Two side walls carry a robot arm between them. This part joins them at the front and also catches the arm when the power fails.

- The walls' inner faces are 60.0 mm apart. Each has a 6 mm seat, 3 mm deep, with a 4.5 mm screw hole behind it. M4 screws reach 8 mm past the inner face.
- The right wall has no other location than this part and a second tie, so both spacing and alignment count.
- Three rubber buffers with 8.05 mm bore are bonded on: one at each wall, one centred 39 mm from the left wall.
- A 5 mm plate with an 8.1 mm hole slips over it, 22.6 to 27.6 mm from the left wall.
- Worst load: about 300 N across it at the middle buffer (0.9 J stopped in 6 mm, estimate).
- 1,000 a year.

Buffers and plate call for an 8 mm bar. The question is whether that is strong enough. 300 N at 39 mm of a 60 mm span gives 4.1 N m, and on 8 mm that is 81 MPa. Stainless 303 carries it, turns well and needs no plating under the bonded buffers.

The length between shoulders is 60 mm and sets the walls' distance, so it is held closely. Beyond each shoulder a 5.97 mm spigot, 2.2 mm long, centres the wall in its seat without reaching the bottom.

Both ends are tapped M4, 12.2 mm deep from the spigot's tip. The screw therefore never bottoms before it clamps the shoulder against the wall. The bar is straight between the shoulders, so buffers and plate slide on from an end.

The model, in OpenSCAD:

```openscad
// Front tie.

$fn = 96;

PITCH = 0.7;
TAP_DEPTH = 10;  // of blind threads
LEAD = 0.3;  // lead-in chamfer
PILOT_L = 2.2;
PILOT_PLAY = 0.03;
CHEEK_IN = 30;
TIE_D = 8;
TIE_PILOT = 6;
thread = 4;

length = 2 * CHEEK_IN;  // between the shoulders
fit = TIE_PILOT - PILOT_PLAY;
thread_depth = TAP_DEPTH + PILOT_L;  // a bar's thread goes its full depth past a spigot
eps = 0.01;

// A drilled hole with its 118 degree point.
module blind(d, depth) {
    rotate_extrude()
        polygon([
            [0, eps],
            [d / 2, eps],
            [d / 2, -depth],
            [0, -depth - 0.3 * d]
        ]);
}

// A blind thread, drilled three pitches deeper.
module tapped(d, depth) {
    translate([0, 0, -depth])
        cylinder(d = d, h = depth + eps);
    blind(d - PITCH, depth + 3 * PITCH);
}

// The bar with a spigot at both ends.
module bar() {
    rotate_extrude()
        polygon([
            [0, -PILOT_L],
            [fit / 2 - LEAD, -PILOT_L],
            [fit / 2, -PILOT_L + LEAD],
            [fit / 2, 0],
            [TIE_D / 2, 0],
            [TIE_D / 2, length],
            [fit / 2, length],
            [fit / 2, length + PILOT_L - LEAD],
            [fit / 2 - LEAD, length + PILOT_L],
            [0, length + PILOT_L]
        ]);
}

difference() {
    bar();
    translate([0, 0, -PILOT_L])
        mirror([0, 0, 1])
            tapped(thread, thread_depth);
    translate([0, 0, length + PILOT_L])
        tapped(thread, thread_depth);
}
```
